The brush roller of a robot vacuum cleaner floats in a frame, and this part closes the frame's idle end and carries its pivot there. Measure rearward and upward from the roller's axis, and along it from the housing's end face. The housing is an arch of 21.5 mm inner and 23.9 mm outer radius, with bosses at (20.9, 14.6) and (−7.9, 24.3). The pivot's bearing, 6.3 mm across, is at (−40, 1), 0.3 to 4.3 mm inward of the end face. A bearing cap, 15 mm wide with a round top, leaves downward with the roller. A guard lies below −14; its nose rises from (−15, −14) to (−22.3, −9) and runs level from there to −27.8. When the robot is lifted, the frame must stop after dropping 1.5°, on the chassis floor at −7, which begins 29.6 mm behind the axis. A door strip can push with 14 N. 96,000 a year.

Everything here lies in one plane except the pivot, so the part is a flat 2.5 mm plate of moulded ABS, which opens in a plain two-plate mould.

An arm reaches forward to a hollow 6 mm trunnion, 4.5 mm long, that points inward into its bearing. If the whole 14 N acts at this end, 2.3 mm from the plate, the root sees 14 × 2.3 / 20 = 1.6 MPa.

A low arc-shaped rib, 1.5 mm high, enters the housing's bore with 0.1 mm of play and centres the cheek. Two 2.2 mm screws into the housing's bosses hold it.

A notch, 15.2 mm wide and open at the bottom, lets the bearing cap drop out with the roller while the cheek stays in place. The front lower edge follows the slope of the guard's nose with about 0.1 mm of room, and touches the nose's level top. At the rear, a lug reaches 32 mm behind the axis. Its underside slopes by 1.5°, so that it lands flat on the chassis floor.

The part in FreeCAD (millimetres):

```python
"""Roller cheek."""

import math
import FreeCAD as App
import Part
from FreeCAD import Vector

DRAFT = 0.6  # degrees, on the trunnion and its bore; the other walls are low and straight
SMALL_CLEAR = 2.4
FLOOR_Z1 = 13
ROLLER_Y = 8
ROLLER_D = 40
ROLLER_Z = ROLLER_D / 2
HOUSING_R = 21.5
HOUSING_Z0 = 6
HOUSING_SCREW_R = 25.5
HOUSING_SCREW_ANGLES = (35, 108)
FRAME_Y = -32
FRAME_Z = 21
FRAME_DROP = 1.5
GUARD_STEP = [(-14.3, 11), (-7, HOUSING_Z0)]
CHEEK_T = 2.5


def polar(radius, angle):
    return radius * math.cos(math.radians(angle)), radius * math.sin(math.radians(angle))


def lean(height):
    """How far a drafted wall leans over that height."""
    return height * math.tan(math.radians(DRAFT))


def outline(points, radius):
    """A polygon, its corners rounded."""
    corners = [Vector(x, y, 0) for x, y in points]
    arcs = []
    for i, corner in enumerate(corners):
        back = (corners[i - 1] - corner).normalize()
        ahead = (corners[(i + 1) % len(corners)] - corner).normalize()
        half = back.getAngle(ahead) / 2
        inward = (back + ahead).normalize()
        setback = radius / math.tan(half)
        start = corner + back * setback
        middle = corner + inward * (radius / math.sin(half) - radius)
        end = corner + ahead * setback
        arcs.append((start, middle, end))
    edges = []
    for i, (start, middle, end) in enumerate(arcs):
        edges.append(Part.Arc(start, middle, end).toShape())
        edges.append(Part.LineSegment(end, arcs[(i + 1) % len(arcs)][0]).toShape())
    return Part.Face(Part.Wire(edges))


def slab(face, z0, z1):
    """A straight extrusion."""
    return face.translated(Vector(0, 0, z0)).extrude(Vector(0, 0, z1 - z0))


def rod(at, diameter, z0, z1):
    return Part.makeCylinder(diameter / 2, abs(z1 - z0), Vector(at[0], at[1], min(z0, z1)))


def peg(at, diameter, z0, z1):
    """A round boss or core that has its diameter at z0 and narrows toward z1."""
    height = abs(z1 - z0)
    return Part.makeCone(diameter / 2, diameter / 2 - lean(height), height, Vector(at[0], at[1], z0), Vector(0, 0, z1 - z0))


HOUSING_SCREWS = [polar(HOUSING_SCREW_R, angle) for angle in HOUSING_SCREW_ANGLES]
FRAME_PIVOT = (FRAME_Y - ROLLER_Y, FRAME_Z - ROLLER_Z)


def cheek_outline():
    """Closes the housing and reaches forward to the pivot. Off the floor, its lug comes down on the chassis."""
    low, drop = HOUSING_Z0 - ROLLER_Z, math.radians(FRAME_DROP)
    lug = lambda y: (y, FRAME_PIVOT[1] + (FLOOR_Z1 - FRAME_Z) / math.cos(drop) + (y - FRAME_PIVOT[0]) * math.tan(drop))
    step = [(y - ROLLER_Y + 0.2, z - ROLLER_Z) for y, z in GUARD_STEP]
    return outline([(25, low), lug(25), lug(32), (32, -0.7), (26, 3.8), (25, 18), (8, 28), (-14, 28), (-27, 11), (-46, 6), (-46, -3.3), (-25, -4), (-25, step[0][1]), *step], 1)


def housing_pilot(z0, z1):
    ring = rod((0, 0), 2 * HOUSING_R - 0.2, z0, z1).cut(rod((0, 0), 2 * HOUSING_R - 3, z0, z1))
    return ring.common(Part.makeBox(60, 34, z1 - z0, Vector(-30, -4, z0)))


def frame_trunnion(root, tip):
    return peg(FRAME_PIVOT, 6, root, tip).cut(peg(FRAME_PIVOT, 2.6, tip, root))


def cap_outline(radius, bottom):
    right, left = Vector(radius, 0, 0), Vector(-radius, 0, 0)
    arc = Part.Arc(right, Vector(0, radius, 0), left).toShape()
    sides = Part.makePolygon([left, Vector(-radius, bottom, 0), Vector(radius, bottom, 0), right])
    return Part.Face(Part.Wire([arc, *sides.Edges]))


cheek = slab(cheek_outline(), -CHEEK_T, 0).multiFuse([housing_pilot(0, 1.5), frame_trunnion(0, 4.5)]).removeSplitter()
cheek = cheek.cut(slab(cap_outline(7.6, -20), -CHEEK_T, 0))  # the roller's cap drops out of this notch
for at in HOUSING_SCREWS:
    cheek = cheek.cut(rod(at, SMALL_CLEAR, -CHEEK_T, 0))

result = cheek.removeSplitter()
Part.show(result)
```
